A thin-walled arm tube is bonded into a sleeve at each end, and one M3 screw pins each joint from the side. The 1 mm tube wall has no thread for that screw and would cave in under it. Design the piece inside the tube that solves both problems.

The tube's inside is eight-sided, 19 mm across flats, with corners cut 3.6 mm and rounded at 4 mm. Take the tube's axis as datum: the screw crosses it at right angles, horizontally.

Two leads of 3.2 mm side by side, with one of 2 mm on top, must pass lengthwise above the screw. They are threaded through after your piece is in. The tube's end is open while it is fitted. Eight go into each aircraft, which makes 240 a year.

Two things share this section: a screw across it and leads along it. I print a PA12 plug 9 mm long and 18.5 mm across flats, so that it slides in with 0.25 mm a side. An 11 mm wide window runs through it from top to bottom, which leaves two cheeks joined only by a 7 mm round strut.

The screw passes through the strut in a 3.4 mm hole. Above the strut, 6 mm stays free to the tube's wall, enough for the stacked leads at 5.2 mm.

A melted-in M3 insert sits on the side away from the screw's head, in a hole 4 mm across and 7 mm deep that runs through the cheek into the strut. Tightening draws the whole plug against the wall under the head. The strut carries the clamping force between the cheeks, so the far wall isn't pulled in.

The part in CadQuery (millimetres):

```python
"""Tube plug."""

import math
import cadquery as cq

CLEAR = {2: 2.4, 2.5: 2.9, 3: 3.4, 4: 4.5}
INSERT_D = 4
INSERT_HOLE = 7
TUBE_AF, TUBE_WALL, TUBE_CHAMFER, TUBE_R = 21, 1, 4.2, 5
PLUG_L, PLUG_WINDOW, PLUG_STRUT_D, PLUG_PLAY = 9, 11, 7, 0.25


def octagon(across, corner, radius):
    h, c = across / 2, across / 2 - corner
    points = [(h, -c), (h, c), (c, h), (-c, h), (-h, c), (-h, -c), (-c, -h), (c, -h)]
    return cq.Sketch().polygon([*points, points[0]]).vertices().fillet(radius).reset()


def tube_section(grow=0):
    """The arm tube's outside, grown all round."""
    return octagon(TUBE_AF + 2 * grow, TUBE_CHAMFER + grow * (2 - math.sqrt(2)), TUBE_R + grow)


# Carries the insert for the screw that pins a bonded sleeve, and lets the leads pass
strut = cq.Workplane("XZ").circle(PLUG_STRUT_D / 2).extrude(PLUG_WINDOW / 2, both=True)
screw_hole = cq.Workplane("XZ").circle(CLEAR[3] / 2).extrude(TUBE_AF, both=True)
insert_hole = (
    cq.Workplane("XZ", origin=(0, TUBE_AF / 2 - TUBE_WALL - PLUG_PLAY, 0))
    .circle(INSERT_D / 2)
    .extrude(INSERT_HOLE)
)

plug = (
    cq.Workplane("YZ")
    .placeSketch(tube_section(-TUBE_WALL - PLUG_PLAY))
    .extrude(PLUG_L / 2, both=True)
    .cut(cq.Workplane("XY").box(PLUG_L, PLUG_WINDOW, TUBE_AF))
    .union(strut)
    .cut(screw_hole)
    .cut(insert_hole)
)

result = plug
```
